This part joins the thumb cap of a hand-held dispenser to the tube that drives each dose. It also ends the stroke. Datum: the tube's axis and upper end.

- Tube: 6 mm outside, 4.5 mm bore. A groove inside, 5.2 mm in diameter, lies 12 to 14 mm below the end. The joint clicks in and pulls out by hand for service.
- Cap: rests on this part 9 mm above the datum. Its bore is 22.4 mm; a snap bead of 21.5 mm bore lies 5.4 to 5.7 mm above the datum and must catch under a rim.
- Setting ring: at full stroke its flat hub, 6.2 mm inside and 12 mm outside, comes level with the tube's end and must stop the button squarely.
- Thumb load up to 30 N at every dose.
- 70% ethanol, 4 to 40 °C.
- Quantity: 10,000 a year.

The stroke must end at the same height each time, so one flat face, 8.6 mm across, does two jobs. Its middle sits on the tube's end, and the annulus outside the tube lands on the ring's hub. There 30 N on about 28 mm² is only 1.1 MPa.

From this face the part opens into a cup with walls of about 1.8 mm, up to a 22.2 mm rim. The cap rests on the rim's top and its bead catches below. Hollowing the cup keeps the wall even for moulding.

A stem enters the tube and is slit into two prongs, each 1.45 mm thick. Their barbs stand 0.35 mm proud of the bore, but they are round and 3.6 mm wide, so their corners must spring in √(2.6² − 1.8²) − √(2.25² − 1.8²) = 0.53 mm. The prongs are round outside too, which puts their outer fibre 0.83 mm from the neutral axis. Over a free length of 7.35 mm the strain is 3 × 0.83 × 0.53/7.35² = 2.4%. Acetal takes that repeatedly. The tips move in 0.70 mm each, and the slit gives each 0.75 mm. The barbs' upper faces slope at 45°, so a firm pull releases the button. The mould opens along the slit, and one slide forms the cup.

The model, in build123d:

```python
"""Button core."""

from build123d import *

SHAFT_BORE = 4.5
STEM_L = 12


def turned(*points):
    """A solid of revolution about Z from (radius, height) corners."""
    with BuildPart() as solid:
        with BuildSketch(Plane.XZ):
            Polygon(*points, align=None)
        revolve(axis=Axis.Z)
    return solid.part


def block(x, y, z):
    """A box between limits; a single y stands for both sides."""
    y = y if isinstance(y, tuple) else (-y, y)
    return Solid.make_box(x[1] - x[0], y[1] - y[0], z[1] - z[0], Plane((x[0], y[0], z[0])))


r = SHAFT_BORE / 2 - 0.05
with BuildPart() as core:
    with BuildSketch(Plane.XZ):
        with BuildLine():
            ThreePointArc((4.3, 0), (6.3, 3.2), (10.2, 4.7))
            Polyline((10.2, 4.7), (10.3, 6.1), (11.1, 6.1), (11.1, 9), (9.3, 9), (8.9, 6.4), (5, 4.6), (2.8, 1.8), (0, 1.8), (0, 0), (4.3, 0))
        make_face()
    revolve(axis=Axis.Z)
    stem = turned((0, 0), (0, -STEM_L - 2), (r - 0.3, -STEM_L - 2), (r + 0.4, -STEM_L - 0.35), (r, -STEM_L + 0.05), (r, 0))
    add((stem & block((-3, 3), 1.8, (-20, 0))) - block((-0.75, 0.75), 3, (-20, -5)))

result = core.part
```
